A robot's camera head turns endlessly round this fixed part, which stands on the mast. Heights count up from the mast's seat, which has a 24 mm bore and takes four M5 screws from below on a 39 mm circle. A cover with a 54 mm hole surrounds the part at 1 to 3 mm. The head's housing starts at 28 mm, with a lip seal for a 32 mm shaft up to 32 mm. Two 30 × 42 × 7 bearings follow at 33 to 40 and 47 to 54 mm, then a 30 mm bore worm wheel with a 6 mm keyway to 75 mm, and a 30 mm encoder ring to 83 mm. A 16 mm slip-ring capsule enters from the top, and its cables leave below. Loads are 12 Nm at the worm wheel and 100 N pushed sideways at 151 mm. 200 a year, outdoors.

Everything stacks on one axis, so the neck is turned as one stepped piece with a 16 mm bore for the slip ring.

The lower body keeps the full 52 mm up to 27 mm, 1 mm short of the turning housing. It has room there for four M5 threads, 12 mm deep. Above it, a 32 mm land runs in the seal and also forms the shoulder for the lower bearing. The bearing seats are 0.01 mm over size for a light press. Above them the shaft drops to 29.98 mm, so wheel and ring slide on.

The push bends the 30 mm section with about 12 Nm, only 5 MPa, so strength isn't the issue. At the keyseat, 12 Nm at 15 mm radius presses the side with 800 N, or under 30 MPa, which is low too. The neck is 7075, hard anodised so that the seal doesn't wear a groove. The seat is 2.5 mm deep and leaves 4.5 mm to the bore.

The model, in build123d:

```python
"""Neck. Z points up the pan axis, and its zero is 46 mm above the mast's seat."""

from collections import namedtuple
from build123d import *

X, Y, Z = Vector(1, 0, 0), Vector(0, 1, 0), Vector(0, 0, 1)
PITCH = {3: 0.5, 4: 0.7, 5: 0.8, 6: 1, 8: 1.25}
CLEARANCE = {3: 3.4, 4: 4.5, 5: 5.5, 6: 6.6, 8: 9}
LEAD_IN = 0.5
EDGE_BREAK = 0.3
DOWEL_FLOAT = 1  # a dowel's room each way along its slot
Hole = namedtuple("Hole", "at along d depth kind m sink well through way", defaults=(0, 0, None, True, None))


def dowel_slot(hole, depth=0, wider=0):
    width = hole.d + wider
    return (Plane(hole.at + hole.along * depth, x_dir=hole.way, z_dir=hole.along) * slot_face(width + 2 * DOWEL_FLOAT, width)).outer_wire()


def clear(m, points, along, depth, well=None):
    """Clearance holes; well is the diameter and depth of a counterbore."""
    return [Hole(Vector(p), along, CLEARANCE[m], depth, "drill", m, well=well) for p in points]


def tapped(m, points, along, depth, through=False):
    return [Hole(Vector(p), along, m, depth, "tap", m, through=through) for p in points]


def under(holes, gap, depth, through=False):
    """The threads that the screws of these holes enter, gap further on."""
    return [t for h in holes for t in tapped(h.m, [h.at + h.along * gap], h.along, depth, through)]


def moved(holes, place):
    return [h._replace(at=(place * Pos(h.at)).position, along=(Location((0, 0, 0), place.orientation) * Pos(h.along)).position) for h in holes]


def circle_of(count, diameter, z, first=45):
    return [Vector(diameter / 2, 0, z).rotate(Axis.Z, first + 360 * k / count) for k in range(count)]


def drill(holes):
    """Takes the holes out of the piece that is being built."""
    cutters = []
    for h in holes:
        if h.kind == "slot":
            cutters.append(Solid.extrude(Face(dowel_slot(h)), h.along * (h.depth + 0.5 * h.through)))
            cutters.append(Solid.extrude_taper(Face(dowel_slot(h, 0, 2 * EDGE_BREAK)), h.along * EDGE_BREAK, 45))
            continue
        r, mouth = h.d / 2, [(h.d / 2, -0.5)]
        if h.well:
            mouth = [(h.well[0] / 2, -0.5), (h.well[0] / 2, h.well[1]), (r, h.well[1])]
        elif h.sink:
            mouth = [(h.sink / 2, -0.5), (h.sink / 2, 0), (r, h.sink / 2 - r)]
        if h.through:
            end = [(r, h.depth + 0.5), (0, h.depth + 0.5)]
        elif h.kind == "tap":
            core, deep = (h.d - PITCH[h.m]) / 2, h.depth + 2 * PITCH[h.m]
            end = [(r, h.depth), (core, h.depth), (core, deep), (0, deep + 0.6 * core)]
        else:
            end = [(r, h.depth), (0, h.depth + 0.6 * r * (h.kind == "ream"))]
        section = Face(Wire.make_polygon([(x, 0, z) for x, z in [(0, -0.5), *mouth, *end]]))
        cutters.append(Plane(h.at, z_dir=h.along) * Solid.revolve(section, 360, Axis.Z))
    add(cutters, mode=Mode.SUBTRACT)


def facing(points):
    return sum((a.cross(b) for a, b in zip(points, points[1:] + points[:1])), Vector()).normalized()


def outline(points, radius=0):
    """A face through corners (u, v) or (u, v, radius)."""
    points = points if facing([Vector(*p[:2]) for p in points]).Z > 0 else points[::-1]
    with BuildSketch() as sketch:
        Polygon(*(p[:2] for p in points), align=None)
        for r in sorted({p[2] if len(p) > 2 else radius for p in points} - {0}):
            fillet([sketch.vertices().sort_by_distance((*p[:2], 0))[0] for p in points if (p[2] if len(p) > 2 else radius) == r], r)
    return sketch.face()


def prism(points, plane, start, end, radius=0):
    """An outline on a plane, run from start to end along that plane's normal."""
    return Solid.extrude(plane.offset(start) * outline(points, radius), plane.z_dir * (end - start))


def slot_face(length, width):
    with BuildSketch() as slot:
        SlotOverall(length, width)
    return slot.face()


def oblong(u0, u1, v0, v1):
    return [(u0, v0), (u1, v0), (u1, v1), (u0, v1)]


def half_section(profile):
    """Corners (radius, z) of a turned profile that is given as (diameter, z) or (diameter, z, chamfer)."""
    pts, out = [Vector(p[0] / 2, p[1]) for p in profile], []
    for i, p in enumerate(profile):
        ends = (pts[i - 1], pts[(i + 1) % len(pts)])
        out += [pts[i] + (q - pts[i]).normalized() * p[2] for q in ends] if len(p) > 2 else [pts[i]]
    return [(p.X, p.Y) for p in out]


def turn(profile, mode=Mode.ADD):
    revolve(Plane.XZ * outline(half_section(profile)), Axis.Z, mode=mode)


BEARINGS = {"F6901": (12, 24, 6), "6816": (80, 100, 10), "6806": (30, 42, 7), "F698": (8, 19, 6)}
GRIP = 0.01
PAN_Y, HEAD_Z, NECK_Z, NECK_D, NECK_PILOT = 63, 736, 690, 52, 24
CAP_T = 10
CAP_Z = NECK_Z - CAP_T
NECK_HOLES = clear(5, [p + Y * PAN_Y for p in circle_of(4, 39, CAP_Z)], Z, CAP_T)
HEAD_AT = Pos(0, PAN_Y, HEAD_Z)
HEAD_FLOOR = 8
SHAFT_D, BEARING_D, BEARING_W = BEARINGS["6806"]
SHOULDER_D = 32
COLLAR_H = 18
SEAL_W = 4
FLAT_DEPTH = 0.6
FLAT_W = 6
KEY_W, KEY_H, KEY_L, KEY_SEAT = 6, 4, 18, 2.5  # DIN 6885-3, for a hollow shaft
WHEEL_W = 10
WORM_Z = 16
WHEEL_TOP = WORM_Z + WHEEL_W / 2
RING_W = 8


def key_outline(z, less=0):
    return Plane((SHAFT_D / 2 - KEY_SEAT, 0, z), x_dir=Z, z_dir=X) * slot_face(KEY_L - less, KEY_W - less)


NECK_LOW, NECK_TOP, NECK_BORE = NECK_Z - HEAD_Z, HEAD_FLOOR + WHEEL_TOP + RING_W + 1, 16
LOW_BEARING = -COLLAR_H + SEAL_W + 1
NECK = [(NECK_BORE, NECK_LOW - 4, LEAD_IN), (NECK_PILOT - 0.05, NECK_LOW - 4, LEAD_IN), (NECK_PILOT - 0.05, NECK_LOW), (NECK_D, NECK_LOW, LEAD_IN), (NECK_D, -COLLAR_H - 1, 1), (SHOULDER_D, -COLLAR_H - 1),
        (SHOULDER_D, LOW_BEARING, 0.3), (SHAFT_D + GRIP, LOW_BEARING), (SHAFT_D + GRIP, HEAD_FLOOR - 0.2), (SHAFT_D - 0.02, HEAD_FLOOR), (SHAFT_D - 0.02, NECK_TOP, LEAD_IN), (NECK_BORE, NECK_TOP, LEAD_IN)]
NECK_THREADS = under(moved(NECK_HOLES, HEAD_AT.inverse()), CAP_T, 12)
NECK_KEY = HEAD_FLOOR + WHEEL_TOP / 2
profile = NECK
key = NECK_KEY
flats = []
holes = NECK_THREADS

with BuildPart() as shaft:
    turn(profile)
    extrude(key_outline(key), KEY_H, dir=X, mode=Mode.SUBTRACT)
    for z in flats:
        add(prism(oblong(SHAFT_D / 2 - FLAT_DEPTH, SHAFT_D, -10, 10), Plane.XY, z - FLAT_W / 2, z + FLAT_W / 2), mode=Mode.SUBTRACT)
    drill(holes)

result = shaft.part
```
